Dust and fingertips must be kept out of the moving cam in the middle of a three-jaw gripper, indoors, by a cover that lies flush with the front face. It drops into a round seat, 42 H8 and 1 mm deep, and is held by three M3 countersunk screws on a 33 mm circle, midway between the jaws; their 90 degree heads are 5 mm across with a 0.3 mm rim, and the tapped holes are chamfered to 4 mm at the mouth. The jaws' necks pass through at 0, 120 and 240 degrees, each 12 mm wide, with its inner end at radius 15 when closed and moving 8 mm outward from there. Other moving parts come within 0.3 mm of the underside, and 1,000 covers are needed a year.

With no load but knocks, a flat sheet is enough. Stainless 304 needs no coating that could be scratched off, and 1 mm fills the seat exactly. The outline is laser-cut, which needs no die at 1,000 a year.

The disc is 41.7 mm across, for an easy fit in the seat. Three notches, open at the rim, let the necks through with 0.3 mm at each side and 0.6 mm before the closed jaw, so little dirt gets past. With the jaws open that end gap grows to 8.6 mm and dust can enter. So can a fingertip, for the hole is then 8.6 by 12.6 mm, and the closing jaw would crush it against the notch. Here the cover misses its task, and no fixed sheet can do it, since the neck needs those 8 mm of travel. The gripper must therefore run only behind a guard that keeps hands out, with its air shut off and vented before anyone reaches in, and its instructions must say so. That guard belongs to the machine around the gripper, and it doesn't stop dust, so the cover's own need stays unmet. No cure lies within a flush cover. A shutter on each jaw could close the hole, but with only 0.3 mm free below the sheet it would have to slide on top of the front face, reaching at least 8.6 mm inward from the neck, where a workpiece may sit. The choice is the lead engineer's: to accept this sheet, which leaves the hole and lets some dust in, or to have such shutters designed. The guard is needed either way, since the jaws also crush whatever lies between them. Nothing projects below the sheet, since the parts underneath pass so close.

The screw heads are 1.3 mm deep, more than the sheet. The holes are therefore 4.2 mm, countersunk to 5.6 mm at the top, and the last 0.3 mm of each head sinks into the chamfer of its tapped hole. That leaves the heads flush with the front.

The model, in OpenSCAD:

```openscad
// Cover.

$fn = 192;
eps = 0.01;

JAWS = 3;
BETWEEN_JAWS = 180 / JAWS;
BODY_D = 86;
NECK_W = 12;
JAW_L = 28;
JAW_R = BODY_D / 2 - JAW_L / 2;  // middle of the closed jaw
COVER_SEAT_D = 42;
COVER_T = 1;
COVER_PLAY = 0.3;
// beside and before the closed jaw
NOTCH_GAP = 0.3;
NOTCH_END_GAP = 0.6;
NOTCH_CORNER = 0.5;
SCREW_CIRCLE = 33;
COVER_HOLE = 4.2;
COVER_SINK = 5.6;

module rounded_rectangle(length, width, r) {
    offset(r = r)
        square([length - 2 * r, width - 2 * r], center = true);
}

module cover_plan() {
    difference() {
        circle(d = COVER_SEAT_D - COVER_PLAY);
        for (i = [0 : JAWS - 1])
            rotate(i * 360 / JAWS)
                translate([JAW_R, 0])
                    rounded_rectangle(JAW_L + 2 * NOTCH_END_GAP, NECK_W + 2 * NOTCH_GAP, NOTCH_CORNER);
    }
}

// Countersunk at 90 degrees, with its top at z = COVER_T
module screw_hole() {
    sink = (COVER_SINK - COVER_HOLE) / 2;
    translate([0, 0, -eps])
        cylinder(d = COVER_HOLE, h = COVER_T + 2 * eps);
    translate([0, 0, COVER_T - sink])
        cylinder(r1 = COVER_HOLE / 2, r2 = COVER_SINK / 2 + eps, h = sink + eps);
}

module cover() {
    difference() {
        linear_extrude(COVER_T)
            cover_plan();
        for (i = [0 : JAWS - 1])
            rotate(BETWEEN_JAWS + i * 360 / JAWS)
                translate([SCREW_CIRCLE / 2, 0, 0])
                    screw_hole();
    }
}

cover();
```
